The autopilot of a school drone sits in a two-part case; this is the lower part. z = 0 is its underside.

- Board: 40.4 x 66.4 x 1.6 mm, corners rounded to 2.4 mm, with holes at x = ±17.5, y = ±30.5. Pins stick out 1.4 mm below it.
- Lid: outline 44 x 70 mm with 4 mm corners, meeting the tray at z = 6.6, level with the board's top. Its four screw posts end at the same height, over the board's holes.
- Four 2.2 x 10 mm thread-forming screws come down through lid and board, starting at z = 10.5.
- Underneath, a foam tape of 20 x 44 mm holds the case to a damped mount.
- The board weighs little, but must not rattle, or the gyro reads it.
- Dry use; 1,000 a year.

ABS moulds accurately and takes thread-forming screws well, so the tray needs no inserts. It parts at its rim, with all walls drafted by 1 degree.

Four posts rise to z = 5, so the top of the 1.6 mm board lies at z = 6.6. The rim ends 0.3 mm lower, at z = 6.3. A rim flush with the board would not surely let the lid clamp it: boards vary by 10% in thickness, and one of 1.44 mm would lie 0.16 mm loose under the lid and rattle. With the lower rim, the screws clamp every board between the posts of tray and lid, and a gap of 0.14 to 0.46 mm stays open at the rim, which dry use allows. Below the board, 3.5 mm of free depth clears the pins. The cavity is 41 x 67 mm at the rim, 0.3 mm more than the board on each side.

The posts merge with the corners of the 1.5 mm walls, which braces them. Their holes are 1.8 mm for the 2.2 mm screws. A screw's tip ends at z = 0.5, inside the floor's thickness, so the holes run right through; each screw gets 4.5 mm of thread. The holes lie outside the foam tape. The flat floor gives the tape its full area.

The model, in CadQuery:

```python
"""Autopilot tray."""

import cadquery as cq

DRAFT = 1
CASE_W, CASE_L, CASE_R, CASE_WALL = 44, 70, 4, 1.5
CASE_POST_H = 5
CASE_RIM = 6.3  # 0.3 below the board's top, so that the lid clamps thin boards too
CASE_SCREW = (17.5, 30.5)
CASE_POST_D = 5
CASE_PILOT_D = 1.8


def hanging(plan, z, depth, draft=DRAFT):
    """The plan, seen from below, at height z: drawn down and narrowing by the draft."""
    below = cq.Plane(origin=(0, 0, z), xDir=(1, 0, 0), normal=(0, 0, -1))
    return cq.Workplane(below).placeSketch(plan).extrude(depth, taper=draft)


CASE_SCREWS = [(sx * CASE_SCREW[0], sy * CASE_SCREW[1]) for sx in (-1, 1) for sy in (-1, 1)]


def rounded_plan(width, length, radius):
    return cq.Sketch().rect(width, length).vertices().fillet(radius)


def case_plan(inset=0):
    return rounded_plan(CASE_W - 2 * inset, CASE_L - 2 * inset, CASE_R - inset)


def tray_room():
    return hanging(case_plan(CASE_WALL), CASE_RIM, CASE_RIM - CASE_WALL)


def make_pilot_tray():
    tray = hanging(case_plan(), CASE_RIM, CASE_RIM).faces("<Z").edges().fillet(1)
    tray = (
        tray.cut(tray_room())
        .edges()
        .filter(lambda e: abs(e.Center().z - CASE_WALL) < 0.01)
        .fillet(CASE_WALL / 3)
    )
    post = hanging(
        rounded_plan(CASE_POST_D + 1, CASE_POST_D + 1, 2),
        CASE_POST_H,
        CASE_POST_H + 0.2 - CASE_WALL,
        -DRAFT,
    )
    for x, y in CASE_SCREWS:  # posts, joined to the corners
        tray = tray.union(post.translate((x + x / abs(x) * 0.5, y + y / abs(y) * 0.5, 0)))
    pilots = (
        cq.Workplane("XY", origin=(0, 0, -1))
        .pushPoints(CASE_SCREWS)
        .circle(CASE_PILOT_D / 2)
        .extrude(CASE_RIM + 2)
    )
    return tray.cut(pilots)


result = make_pilot_tray()
```
